Lid for a worm gearbox, 100,000 a year. Origin on the output axis, z up from the joint, mm.

- Case below, inner outline: R26.2 round the origin for y<0, then (26.2,4), (32.6,17), (32.6,46.2), (6.2,46.2), (6.2,54.2), (−26.2,54.2), corner radii 8, 8, 5, 3, 1, 1. Tapping screws 2.9x13 on spigots 4.4 across, 1.2 high: (−29.5,17), (−19,−22.6), (27.7,−10.1), (14,49.5).
- Output bearing, 16x5, z −1.5 to 3.5: 28 N upward, 60 N sideways.
- Gear pin, 4 across, at (18,24), up to z=6.5; its gear, R13.6, reaches z=3.
- Motor, 27.7 across, axis y=40, z=0, from x=−36.8 to 1, with a 1.5 plate, R13, on its face. It may slide slightly.
- Worm, 8 across, x 12 to 23.5. Its tip bearing, 7x3, x 27 to 30, takes 32 N both ways; only the outer ring may be touched. Beyond it the worm's tip, with a clip 4.5 across, runs on to x=31.5.
- A circuit board lies at z=10.5 where y<23.5.

Greased inside with a PAO grease for plastics, up to about 80 °C.

The lid closes the box and also holds the upper end of everything in it, so its seats must keep their places to each other. One ABS moulding does that, with walls of 1.8 mm. At 80 °C ABS has little in reserve, so the seats must be tested warm.

Over the gears the roof is low, with 4 mm of room, and so clears the circuit board. Over the motor it rises into a round hump, which narrows over the worm.

The output bearing's seat has eight small ribs that crush to fit as the bearing goes in. A shoulder above it takes the 28 N. The pin's upper end is gripped in a boss, so the gear forces cannot tilt it. The worm's bearing lies in a half seat between two shoulders that touch its outer ring only. Left solid, the block beside this seat would be about 5 mm thick, nearly three times the wall, and would sink and pull the seat out of round. So it is cored from above, to 1.8 mm round the seat, and a floor of 1.8 mm keeps the box closed. A rib limits the motor plate's travel without clamping it. Recesses over the case's four spigots line up both halves before the screws are driven.

CAD program (CadQuery, mm):

```python
"""Gear lid. Here the joint lies at z = 41.5, not at 0."""

import math
import cadquery as cq

TOP = 82
WALL = 1.8
DRAFT = 1
GAP = 0.2
CLEAR = 3.2
WORM_M = 0.8
WORM_WHEEL_Z = 32
WORM_PITCH_D = 6.4
MIDDLE = (18, 24)  # axis of the gear pin, 30 from the output's
MOTOR_Y = MIDDLE[1] + (WORM_M * WORM_WHEEL_Z + WORM_PITCH_D) / 2
MOTOR_X, SPLIT = 1, 41.5  # the motor's face, and the height of its axis, where the gear case opens
MOTOR_D = 27.7
MOTOR_L = 37.8
WORM_AT = 6.5
WORM_END = 16
WORM_NECK = 19.5
TIP_BEARING_D = 7
TIP_BEARING_W = 3
E_CLIP_D = 4.5
MOUNT_T = 1.52
PINION_Z0 = 30.5
PINION_W = 8
WORM_WHEEL_W = 6
PIN_D = 4
PIN_L = 24
PIN_Z = 24
CASE_R, MOTOR_ROOM, WORM_ROOM, HUMP_X, LID_ROOM = 26.2, 14.2, 6.2, 6.2, 4  # room in the gear case
LID_TOP = SPLIT + LID_ROOM + WALL
LID_SCREWS = [(-29.5, 17), (-19, -22.6), (27.7, -10.1), (14, 49.5)]
BEARING_D = 16
BEARING_W = 5
BEARINGS = (22, 40)


def lean(height, angle=DRAFT):
    return abs(height) * math.tan(math.radians(angle))


def drafted(outline, z0, z1, angle=DRAFT):
    """The outline at z0, drawn to z1 and narrowing on the way."""
    return cq.Workplane("XY", origin=(0, 0, z0)).placeSketch(outline).extrude(z1 - z0, taper=angle)


def pegs(points, d, z0, z1, angle=DRAFT):
    """A round peg at each point, d across at z0 and narrowing toward z1."""
    height, base, up = abs(z1 - z0), cq.Vector(0, 0, z0), cq.Vector(0, 0, math.copysign(1, z1 - z0))
    if angle:
        peg = cq.Solid.makeCone(d / 2, d / 2 - lean(height, angle), height, base, up)
    else:
        peg = cq.Solid.makeCylinder(d / 2, height, base, up)
    return cq.Workplane("XY").pushPoints(points).eachpoint(lambda loc: peg.moved(loc))


def oblong(x0, x1, y0, y1):
    return cq.Sketch().push([((x0 + x1) / 2, (y0 + y1) / 2)]).rect(x1 - x0, y1 - y0).reset()


WORM_WHEEL_R = WORM_M * (WORM_WHEEL_Z / 2 + 1)
WORM_WHEEL_Z0 = PINION_Z0 + PINION_W
CASE_END = MIDDLE[0] + WORM_WHEEL_R + 1


def gear_case(grow=0):
    """Plan of the room round gears, worm and motor."""
    corners = [(CASE_R, 4), (CASE_END, 17), (CASE_END, MOTOR_Y + WORM_ROOM), (HUMP_X, MOTOR_Y + WORM_ROOM),
               (HUMP_X, MOTOR_Y + MOTOR_ROOM), (-CASE_R, MOTOR_Y + MOTOR_ROOM)]
    outline = (
        cq.Workplane("XY")
        .polyline([(CASE_R, 0), *corners, (-CASE_R, 0)])
        .threePointArc((0, -CASE_R), (CASE_R, 0))
        .wire()
        .val()
    )
    for (x, y), radius in zip(corners, [8, 8, 5, 3, 1, 1]):
        corner = cq.Workplane(obj=outline).vertices(cq.selectors.NearestToPointSelector((x, y, 0)))
        outline = outline.fillet2D(radius, corner.vals())
    return outline.offset2D(grow, "arc")[0] if grow else outline


CRADLE_R, CASE_DRAFT, LID_BOSS, SPIGOT = MOTOR_D / 2 + 0.05, 0.7, 6.8, 4.4


def about_motor(points):
    """A body of revolution about the motor's axis, from (radius, place along it)."""
    profile = [(0, points[0][1]), *points, (0, points[-1][1])]
    return (
        cq.Workplane("XY", origin=(0, MOTOR_Y, SPLIT))
        .polyline([(x, r) for r, x in profile])
        .close()
        .revolve(360, (0, 0, 0), (1, 0, 0))
    )


TIP_X = MOTOR_X + WORM_AT + WORM_NECK  # the tip bearing's near face
TIP_SEAT = (TIP_X - 0.05, TIP_X + TIP_BEARING_W + 0.05)


def tip_block(inset=0):
    """Plan of the block in the case's corner that holds the worm's bearing."""
    return (
        oblong(TIP_X - 2 + inset, CASE_END + 3, MOTOR_Y - TIP_BEARING_D / 2 - 1.7 + inset, MOTOR_Y + WORM_ROOM + 3)
        .push([MIDDLE])
        .circle(WORM_WHEEL_R + 0.5 + inset, mode="s")
        .reset()
        .face(gear_case(0 if inset else 0.5), mode="i")
    )


def tip_seat():
    """The bearing lies between two shoulders, which touch its outer ring only."""
    (x0, x1), r, bore = TIP_SEAT, TIP_BEARING_D / 2, E_CLIP_D / 2 + 0.5
    return about_motor([(bore, TIP_X - 3), (bore, x0), (r, x0), (r, x1), (bore, x1), (bore, CASE_END - 0.4)])


def tip_hollow():
    """Cores the bearing's block out from above, down to a wall round the seat and a floor over the joint."""
    x, r, bore = TIP_SEAT[1], TIP_BEARING_D / 2 + WALL, E_CLIP_D / 2 + 0.5 + WALL
    around = about_motor([(r, TIP_X - 3), (r, x), (bore, x + WALL), (bore, CASE_END + 3)])
    return drafted(tip_block(WALL), LID_TOP, SPLIT + WALL, CASE_DRAFT).cut(around)


def bearing_seat(shoulder, mouth):
    """A long lead-in, then eight crush ribs, which take up the scatter of a moulded seat."""
    land, room = shoulder + math.copysign(2.9, mouth - shoulder), BEARING_D + 0.3
    plane = cq.Workplane("XY", origin=(0, 0, shoulder))
    ribs = plane.polarArray(BEARING_D / 2 - 0.04 + 1.5, 0, 360, 8).circle(1.5).extrude(land - shoulder)
    return (
        cq.Workplane("XY", origin=(0, 0, shoulder))
        .circle(room / 2)
        .extrude(land - shoulder)
        .cut(ribs)
        .union(pegs([(0, 0)], BEARING_D - 0.2, land - (land - shoulder) / 5, land, -19))
        .union(pegs([(0, 0)], room, land, mouth, -4))
    )


def slab(height):
    """A plate on the joint, wider than the case."""
    return cq.Workplane("XY", origin=(0, 10, SPLIT)).box(80, 100, height, centered=(True, True, False))


def make_gear_lid():
    ceiling, hump, worm_end = SPLIT + LID_ROOM, CRADLE_R + 0.05, MOTOR_X + WORM_AT + WORM_END + 0.5
    room = (
        slab(LID_ROOM)
        .union(about_motor([(hump, -40), (hump, HUMP_X - 0.3), (WORM_ROOM - 0.3, HUMP_X + 0.2), (WORM_ROOM - 0.3, worm_end), (1, worm_end + 0.5)]))
        .intersect(drafted(cq.Sketch().face(gear_case()), SPLIT, TOP - 20, CASE_DRAFT))
        .cut(drafted(oblong(MOTOR_X + MOUNT_T + GAP, HUMP_X + 1, MOTOR_Y - 0.8, MOTOR_Y + 0.8), SPLIT + hump + 1, SPLIT + 9))  # stop for the motor's plate
        .cut(drafted(tip_block(), ceiling, SPLIT, CASE_DRAFT))
    )
    low = WORM_WHEEL_Z0 + WORM_WHEEL_W + 0.2
    return (
        slab(LID_TOP - SPLIT)
        .union(about_motor([(hump + WALL, -40), (hump + WALL, HUMP_X + 1.4), (WORM_ROOM + 1.5, HUMP_X + 2), (WORM_ROOM + 1.5, worm_end + 1.6), (1, worm_end + 3)]))
        .intersect(drafted(cq.Sketch().face(gear_case(WALL)), SPLIT, TOP - 20, CASE_DRAFT))
        .union(pegs(LID_SCREWS, LID_BOSS, SPLIT, LID_TOP))
        .cut(room)
        .cut(about_motor([(CRADLE_R, -MOTOR_L), (CRADLE_R, -CASE_R + 1)]))
        .cut(tip_seat())
        .cut(tip_hollow())
        .cut(pegs(LID_SCREWS, SPIGOT + 0.2, SPLIT, SPLIT + 1.4, 0))
        .cut(pegs(LID_SCREWS, CLEAR + 0.1, LID_TOP, SPLIT, 0.5))
        .union(pegs([(0, 0)], BEARING_D + 2 * WALL, ceiling, BEARINGS[1]))
        .cut(bearing_seat(BEARINGS[1] + BEARING_W, BEARINGS[1]))
        .cut(pegs([(0, 0)], BEARING_D - 3, BEARINGS[1], ceiling + 0.2, 0))
        .union(pegs([MIDDLE], PIN_D + 3.2, low, PIN_Z + PIN_L + 1.6, 0.7))
        .cut(pegs([MIDDLE], PIN_D - 0.04, low, PIN_Z + PIN_L + 0.2, 0))
        .cut(pegs([MIDDLE], PIN_D + 0.8, low, low + 0.4, 45))
    )


result = make_gear_lid()
```
